A metal detector's electronics hang under a drone in a case; this is its lower half. Datum: the centre of the floor's underside, x lengthwise.

- Two boards, screws at x = ±16 and ±96, y = ±45 mm. A screen's foot, screws at x = 2.5, y = ±40 mm.
- Four hangers: M5 screws through both long sides at x = -75 and 41, 36 mm up. Together they carry 24 N, 71 N in a jolt.
- Lid: 245 x 127 mm inside, its roof 66.5 mm up, with a 3 mm foam gasket to be squeezed by a third.
- Panel at the -x end, as thread / y / height: 21 / 40 / 30, 16 / -40 / 30, 16 / 12 / 30, 6 / -13 / 30, 12 / -2 / 47 mm.
- The case is part of the electrical screen and must conduct at its surface.
- Wet grass and dust; handled without gloves.
- 50 a year.

Fifty conductive boxes a year suit bent sheet: 1.5 mm 5052, which folds without cracking at a 1.5 mm inside radius. It is laser-cut flat with every hole, then folded, ends first.

- **Size.** At 244 x 127 mm it lies against the lid's long sides and leaves 0.5 mm at each end. The walls are 64.5 mm high, which squeezes the gasket from 3 to 2 mm.
- **Corners.** The long sides run full length and lap the ends, with a 0.5 mm seam. Small reliefs at the bends keep the corners from tearing. Seams and reliefs are filled with sealant.
- **Fixings.** 4.2 mm holes take pressed-in board posts, and 6.4 mm holes in the sides take M5 clinch nuts, as 1.5 mm sheet is too thin for a thread. A jolt puts 71 / 4 = 18 N on each.
- **Panel.** Each hole is 0.2 mm over its thread.
- **Surface.** A chromate coat protects the metal and still conducts. Cut edges are broken by 0.3 mm for bare hands.

The part in FreeCAD (millimetres):

```python
"""Console tub."""

import FreeCAD as App
import Part
from FreeCAD import Vector

CLEAR = {3: 3.4, 4: 4.5, 5: 5.5}
CLINCH_HOLE = {3: 4.2, 5: 6.4}
EDGE_BREAK = 0.3
STANDOFF_D = 4.2
CONSOLE_X = 11
CONSOLE = (244, 127, 66.5)
SHEET_T = 1.5
BEND_R = 1.5
CORNER_RELIEF = 1.5
SEAM = 0.5
GASKET_GAP = 2
STAY_MID = -6
STAY_FOOT_X = 58
STAY_BOLT_Z = 36
STAY_BOLT_XS = [STAY_MID + side * STAY_FOOT_X - CONSOLE_X for side in (-1, 1)]
CARD_XS = (-56, 56)
CARD_SCREWS = [(x, y) for x in (-40, 40) for y in (-45, 45)]
SCREEN_X = -8
SCREEN_SCREWS = [(10.5, -40), (10.5, 40)]
PANEL_Z, COIL_SOCKET_Y, DATA_SOCKET_Y, BATTERY_SOCKET_Y, SWITCH_Y, FUSE_AT = 30, 40, -40, 12, -13, (-2, 47)
COIL_SOCKET_D, SOCKET_D, SWITCH_D, FUSE_D = 21, 16, 6, 12  # SP21 and GX16 sockets, M6 switch, M12 fuse holder
X, Y, Z = Vector(1, 0, 0), Vector(0, 1, 0), Vector(0, 0, 1)


def bore(d, depth, at=(0, 0, 0), along=Z):
    return Part.makeCylinder(d / 2, depth, Vector(*at), along)


def slab(xs, ys, zs):
    size = [abs(b - a) for a, b in (xs, ys, zs)]
    return Part.makeBox(*size, Vector(min(xs), min(ys), min(zs)))


def channel(wide, high, length):
    """A bent sheet along X: a floor on z = 0, and a leg up at either side."""
    def block(inset, radius):
        y = wide / 2 - inset
        box = slab((-length / 2, length / 2), (-y, y), (inset, high))
        bends = [e for e in box.Edges if abs(e.CenterOfMass.x) < 0.01 and e.CenterOfMass.z < inset + 0.01]
        return box.makeFillet(radius, bends)

    return block(0, BEND_R + SHEET_T).cut(block(SHEET_T, BEND_R))


def cut_edges(sheet):
    """Where the two skins of a bent sheet meet its narrow cut faces."""
    rim = [edge for face in sheet.Faces if 2 * face.Area / face.OuterWire.Length < SHEET_T for edge in face.Edges]
    return [edge for edge in rim if sum(edge.isSame(other) for other in rim) == 1]


TUB_H, TUB_LAP_Z = CONSOLE[2] - GASKET_GAP, BEND_R + SHEET_T + CORNER_RELIEF
TUB_SIDE_L, TUB_END_W = (size - 2 * TUB_LAP_Z for size in CONSOLE[:2])
TUB_END_LAP = CONSOLE[1] - 2 * (SHEET_T + SEAM)
CARD_POSTS = [(x + u, v) for x in CARD_XS for u, v in CARD_SCREWS]
PANEL_HOLES = [(y, z, d + 0.2) for y, z, d in ((COIL_SOCKET_Y, PANEL_Z, COIL_SOCKET_D), (DATA_SOCKET_Y, PANEL_Z, SOCKET_D), (BATTERY_SOCKET_Y, PANEL_Z, SOCKET_D),
                                               (SWITCH_Y, PANEL_Z, SWITCH_D), (*FUSE_AT, FUSE_D))]

sides = channel(CONSOLE[1], TUB_H, TUB_SIDE_L)
ends = channel(CONSOLE[0], TUB_H, TUB_END_W).rotated(Vector(0, 0, 0), Z, 90)
x, y = CONSOLE[0] / 2, CONSOLE[1] / 2
laps = []
for side in (-1, 1):  # above the bends the sides lap the ends
    laps.append(slab((-x, x), (side * y, side * (y - SHEET_T)), (TUB_LAP_Z, TUB_H)))
    laps.append(slab((side * x, side * (x - SHEET_T)), (-TUB_END_LAP / 2, TUB_END_LAP / 2), (TUB_LAP_Z, TUB_H)))
tub = sides.multiFuse([ends] + laps).removeSplitter().Solids[0]
tub = tub.makeChamfer(EDGE_BREAK, cut_edges(tub))

holes = []
for x, y in CARD_POSTS:
    holes.append(bore(STANDOFF_D, SHEET_T, (x, y, 0)))
for x, y in SCREEN_SCREWS:
    holes.append(bore(CLEAR[3], SHEET_T, (SCREEN_X + x, y, 0)))
for x in STAY_BOLT_XS:
    holes.append(bore(CLINCH_HOLE[5], CONSOLE[1], (x, -CONSOLE[1] / 2, STAY_BOLT_Z), Y))
for y, z, d in PANEL_HOLES:
    holes.append(bore(d, SHEET_T, (-CONSOLE[0] / 2, y, z), X))

result = tub.cut(holes)
Part.show(result)
```
